Upper half of a floor robot's swinging side-brush arm; 300,000 a year, in dust and splashes. Datum: swing axis, x toward the brush; heights above the joint with the lower cover.

- Chassis: roof 11.3 to 13.3 high; bore 28.35 mm, 11.3 to 16.3 high. The arm swings 30 degrees and hangs through a 6.3 mm wide arc slot over (20, -8). A second arc slot, 18.2 to 23.2 mm out and from 199.5 to 254.5 degrees with the arm out, lets the spring's hook through the roof.
- Motor on the axis: 24.4 mm, face 6.8 high, boss 6.5 mm, M2 threads at y ±8.5.
- Gear pins, 1.5 mm: x 33, 22, 11; tops 6.1, 5.8, 5.3 high; gears reach 5.1, 2.9, 0.7.
- Brush gear: x 45, bore 3.6 mm, 2.3 to 5.1 high.
- Cover screws, 2.2 mm: (22, -16), (-2, -17.2).
- Cam pin, 3.6 mm: pushes clockwise with 7 N along the 153.5 degree radius, 18 to 24 mm out, 0.4 to 3.2 high.
- Spring loop: 20.5 mm out at 243.5 degrees, 17.3 high; 4 N toward 333 degrees with the arm out, 8 N toward 0 degrees with it in.

Motor, gears and pivot share one axis line, so the arm is a shallow ABS shell with a round barrel at its tail. The barrel is 28.1 mm across and turns in the chassis bore; the motor stands inside it, so the pivot takes no extra length.

The shell's roof is 1.2 mm thick. Bosses hang from it to hold the three pins, and a 3.5 mm stub guides the brush gear.

A 6 mm post rises through the arc slot to 13.6 mm, 0.3 mm above the chassis roof. A screw and washer on it hold the arm up without clamping it.

The cam pushes on a finger, 2.8 mm high and wider toward its root; 7 N bends it with about 4 MPa. The spring's loop goes round an upright barbed hook. Its thinnest section, 2.7 mm below the loop, sees about 15 MPa with the arm in, well within ABS.

The mould parts at the joint with the cover. Its core reaches up under the barb, so no slide is needed.

The model, in build123d:

```python
"""Brush arm. The origin is on the swing axis at floor level, x toward the brush, z up; the joint with the lower cover is at z = 27.2."""

import math
from functools import cache
from build123d import *

DRAFT, STEEP, SHUT_OFF = 1.0, 0.6, 3  # as a rule, on tall walls, and where the halves of the mould shut on each other
WALL = 2.0
SCREW = dict(pilot=2.3, clear=3.2, boss=6.0, head=6.2)  # thread-forming screw 2.9
SMALL = dict(pilot=1.7, clear=2.4, boss=4.6, head=4.6)  # thread-forming screw 2.2
LEAD_IN = 0.4  # chamfer of seats, journals and pin holes
DECK_UNDER = 29
DECK_Z = 31
BRUSH_ARM = 45
BRUSH_ARM_A = -83.5
BRUSH_SWING = 30
BRUSH_HEAD_R = 11.5
BRUSH_TAIL_R = 14
BRUSH_Z = (22, 27.2, 34)  # underside, seam and top of the arm
BRUSH_STAGES = [(0.5, 36, 12)] + 3 * [(0.5, 32, 12)]
BRUSH_LEVEL, BRUSH_STEP, BRUSH_PIN_Z, BRUSH_PIN_L = 23.5, 2.2, (23.5, 23.2, 22.7), 9.8
BRUSH_EARS = [(22, -16), (-2, -17.2)]
BRUSH_CAM_LINE = 55
BRUSH_CAM_PIN_D = 3.6
BRUSH_CAM_Z = (30.4, 37)
POCKET_Z = 38.5
BRUSH_KEEPER, BRUSH_HOOK_R, BRUSH_HOOK_A = (20, -8), 20.5, 243.5  # on the arm
BRUSH_SPRING_Z = 44.5


def polar(r, angle, about=(0, 0)):
    return about[0] + r * math.cos(math.radians(angle)), about[1] + r * math.sin(math.radians(angle))


def bearing_of(a, b):
    return math.degrees(math.atan2(b[1] - a[1], b[0] - a[0]))


def turned(point, angle, to=(0, 0)):
    return polar(math.hypot(*point), bearing_of((0, 0), point) + angle, to)


def lean(high):
    """How far a face on which the halves of a mould shut leans over this height."""
    return high * math.tan(math.radians(SHUT_OFF))


def both_sides(points):
    return [(x, side * y) for side in (1, -1) for x, y in points]


def upward(face):
    return face if face.normal_at().Z > 0 else -face


def poly(points, r=0):
    """A polygon with its corners rounded by r; a corner (x, y, radius) has its own."""
    face = upward(Face(Wire.make_polygon([(x, y, 0) for x, y, *_ in points])))
    for x, y, radius in (p for p in points if len(p) == 3):
        face = upward(face.fillet_2d(radius, face.vertices().sort_by_distance((x, y, 0))[:1]))
    return upward(face.fillet_2d(r, face.vertices())) if r else face


def rect(x0, x1, y0, y1, r=0, grow=0):
    (x0, x1), (y0, y1) = sorted((x0, x1)), sorted((y0, y1))
    return poly([(x0 - grow, y0 - grow), (x1 + grow, y0 - grow), (x1 + grow, y1 + grow), (x0 - grow, y1 + grow)], r)


def disc(d, at=(0, 0)):
    return Face(Wire.make_circle(d / 2, Plane((*at, 0))))


def discs(d, points):
    return [disc(d, at) for at in points]


def belt(*circles, grow=0):
    """The outline of a belt round circles (centre, radius), given anticlockwise."""
    circles = [(at, r + grow) for at, r in circles]
    pairs = list(zip(circles, circles[1:] + circles[:1]))
    leave = [bearing_of(a, b) - math.degrees(math.acos((ra - rb) / math.dist(a, b))) for (a, ra), (b, rb) in pairs]
    edges = []
    for k, ((a, ra), (b, rb)) in enumerate(pairs):
        wrap = (leave[k] - leave[k - 1]) % 360
        edges.append(Edge.make_three_point_arc(*(polar(ra, leave[k] - wrap * f, a) for f in (1, 0.5, 0))))
        edges.append(Edge.make_line(polar(ra, leave[k], a), polar(rb, leave[k], b)))
    return upward(Face(Wire(edges)))


def prism(face, z0, z1, draft=0, root=0, tip=0):
    """The face at z0, drawn to z1 and narrowing on the way by its draft. root: the radius with which it flares into z0; tip: the one round its end."""
    high = Vector(0, 0, abs(z1 - z0))
    solid = Solid.extrude_taper(face, high, draft) if draft else Solid.extrude(face, high)
    solid = solid if solid.center().Z > 0 else solid.mirror(Plane.XY)
    if tip:
        solid = solid.fillet(tip, solid.faces().sort_by(Axis.Z)[-1].edges()).solid()
    if root:
        floor = Solid.extrude(disc(1000), (0, 0, -1))
        standing = solid.fuse(floor).solid()
        solid = standing.fillet(root, standing.faces().sort_by(Axis.Z)[2].inner_wires()[0].edges()).cut(floor).solid()
    return (solid if z1 > z0 else solid.mirror(Plane.XY)).translate((0, 0, z0))


def pad(sketch, z0, z1, draft=0, on=Plane.XY, mode=Mode.ADD, **radii):
    add([prism(face, z0, z1, draft, **radii).moved(Location(on)) for face in (sketch if isinstance(sketch, list) else [sketch])], mode=mode)


def pocket(sketch, z0, z1, draft=0, on=Plane.XY, **radii):
    pad(sketch, z0, z1, draft, on, Mode.SUBTRACT, **radii)


def posts(points, top, foot=DECK_Z, under=DECK_UNDER, size=SCREW, root=0):
    """Screw posts on a floor; tall ones are cored from below."""
    across = size["boss"] + 2 * (top - foot) * math.tan(math.radians(DRAFT))
    pad(discs(across, points), foot, top, DRAFT, root=root)
    pocket(discs(size["pilot"], points), top, max(under, top - 10), DRAFT)
    if top - under > 10:
        pocket(discs(across - 3.2, points), under, top - 10, DRAFT)


def lead_in(d, points, mouth, floor, size=LEAD_IN):
    """Chamfers the mouths of holes that run toward floor."""
    pocket(discs(d + 2 * size, points), mouth, mouth + math.copysign(size, floor - mouth), 45)


def journal(d, root, end, at=(0, 0), size=LEAD_IN):
    """A straight pin with a chamfered end."""
    neck = end + math.copysign(size, root - end)
    pad(disc(d, at), root, neck)
    pad(disc(d, at), neck, end, 45)


def hook_window(at, away, under, z):
    """The room under a hook's barb."""
    return prism(rect(2.4, 3.6, -1.4, 1.4, grow=lean(z + 1 - under)), under, z + 1, SHUT_OFF).moved(Pos(*at) * Rot(0, 0, away))


def spring_hook(at, away, foot, under, z):
    """An upright hook with a barb for the loop of a tension spring, which ends at this point and height."""
    frame = Plane(Pos(*at) * Rot(0, 0, away))
    pad(rect(-2.5, 2.7, -1.35, 1.35), foot, z - 2.7, STEEP, on=frame)
    pad(rect(-0.02, 2.7, -1.15, 1.15), z - 2.7, z + 2.6, STEEP, on=frame)
    pad(rect(2, 3.4, -1.05, 1.05), z + 1, z + 2.6, on=frame)
    add(hook_window(at, away, under, z), mode=Mode.SUBTRACT)


def train(start, line, stages, phase=0):
    """Centre and turn of each shaft of a straight gear train, from the output back to the motor."""
    shafts = [(start, phase)]
    for module, wheel, pinion in stages:
        at, turn = shafts[-1]
        shafts.append((polar(module * (wheel + pinion) / 2, line, at), line + 180 + 180 / pinion + (line - turn) * wheel / pinion))
    return shafts


BRUSH_TRAIN = train((BRUSH_ARM, 0), 180, BRUSH_STAGES)  # in the arm's own frame
FINGER_A = BRUSH_CAM_LINE + BRUSH_SWING / 2
KEEPER_TOP = POCKET_Z + WALL + 0.3
MOTOR_370 = dict(d=24.4, body=31, boss=6.5, boss_h=1.2, tabs=3.5, shaft=2, over_flat=1.6, long=10.5, screws=8.5, thread=2)
PIN_PLAY = 0.1


def brush_outline(grow=0):
    return belt(((0, 0), BRUSH_TAIL_R), ((BRUSH_ARM, 0), BRUSH_HEAD_R), grow=grow)


def brush_ears():
    return [belt((at, 2.4), ((at[0], at[1] + 3.2), 2.41)) for at in BRUSH_EARS]


def brush_level(k):
    """Underside of the wheel on shaft k, counted from the output."""
    return BRUSH_LEVEL + (len(BRUSH_STAGES) - 1 - k) * BRUSH_STEP


BRUSH_STUB_D, BRUSH_COVE = 3.5, 0.6
ARM_HOOK = (polar(BRUSH_HOOK_R, BRUSH_HOOK_A), BRUSH_HOOK_A - 90, BRUSH_Z[1], BRUSH_Z[1], BRUSH_SPRING_Z)


@cache
def make_brush_arm():
    low, seam, top = BRUSH_Z
    edge = -BRUSH_CAM_PIN_D / 2
    with BuildPart() as arm:
        pad(brush_outline(), seam, top, 1)
        fillet(arm.edges().group_by(Axis.Z)[-1], 1.6)
        pad(brush_ears(), seam, top - 1.6, 1)
        pad(disc(2 * BRUSH_TAIL_R + 3), seam, POCKET_Z - 0.2, 1)
        pad(poly([turned(p, FINGER_A - BRUSH_ARM_A) for p in ((12, edge), (27.5, edge), (27.5, edge - 2.5), (12, edge - 7))]), seam, BRUSH_CAM_Z[0] - 0.4)  # the cam bears on this finger
        pad(poly([turned(p, BRUSH_HOOK_A) for p in ((14, -1.4), (BRUSH_HOOK_R, -1.4), (BRUSH_HOOK_R, 1), (14, 1))]), seam, POCKET_Z - 0.4, DRAFT)
        spring_hook(*ARM_HOOK)
        posts([BRUSH_KEEPER], KEEPER_TOP, top, top - 1.2)
        pad(disc(2 * BRUSH_TAIL_R + 0.1), POCKET_Z - 0.2, POCKET_Z + 5, 1)
        pocket(disc(MOTOR_370["d"] + 0.6), POCKET_Z + 5, top, 1, tip=BRUSH_COVE)
        pocket(brush_outline(-1.3), seam, top - 1.2, 1, tip=BRUSH_COVE)
        for k in (1, 2, 3):
            pad(disc(3.7, BRUSH_TRAIN[k][0]), top - 1.2, brush_level(k) + 4.5, 1)
        for k, z in enumerate(BRUSH_PIN_Z, 1):
            pocket(disc(1.52, BRUSH_TRAIN[k][0]), seam, z + BRUSH_PIN_L + PIN_PLAY)
            lead_in(1.52, [BRUSH_TRAIN[k][0]], brush_level(k) + 4.5, top, 0.3)
        journal(BRUSH_STUB_D, top - 1.2, brush_level(0) - 0.2, (BRUSH_ARM, 0), 0.3)  # upper bearing of the brush's gear
        pocket(disc(1.3, (BRUSH_ARM, 0)), brush_level(0) - 0.2, top - 1.2, DRAFT)
        pocket([disc(MOTOR_370["boss"] + 0.1), *discs(2.2, both_sides([(0, MOTOR_370["screws"])]))], seam, top)
        pocket(discs(SMALL["pilot"], BRUSH_EARS), seam, top, DRAFT)
    return arm.part


result = make_brush_arm()
```
